The top of a sheet-metal chip basket is open, 570 mm square outside, with 3 mm walls 215 mm high. Lifted by two handles with 40 kg aboard, or knocked against the tank, it tends to go out of square at the rim. Each of the four corners needs a stiffener.

Seen from the inside corner, the two walls run off at right angles. A weld bead of up to 3 mm fills that corner. Nothing may rise above the rim, and the chips must still tip out freely. Hands come near it when the basket is emptied. Yearly need: 80.

To hold a corner square, metal has to lie in the plane of the rim. So the stiffener is a small flat triangle, welded level with the top edge.

It measures 45 mm along each wall. That braces the corner and covers little of the opening, so few chips can lodge under it when the basket is tipped. The sheet is 3 mm S235, matching the walls for welding, and the laser cuts it complete.

The tip that points into the corner is cut off by 4 mm. Without this it would ride on the 3 mm bead and stand away from both walls. The two outer tips end in 5 mm flats: a knife-edge there would burn away in welding and would be sharp to the hand.

The model, in FreeCAD:

```python
"""Basket gusset."""

import FreeCAD as App
import Part
from FreeCAD import Vector

THICK = 3
BASKET_GUSSET = 45


def prism(points, depth):
    """A polygon, extruded along its plane's normal."""
    corners = [Vector(x, y, 0) for x, y in points]
    outline = Part.makePolygon(corners + corners[:1])
    return Part.Face(outline).extrude(Vector(0, 0, depth))


w = BASKET_GUSSET
h = BASKET_GUSSET

result = prism([(4, 0), (w, 0), (w, 5), (5, h), (0, h), (0, 4)], THICK)
Part.show(result)
```
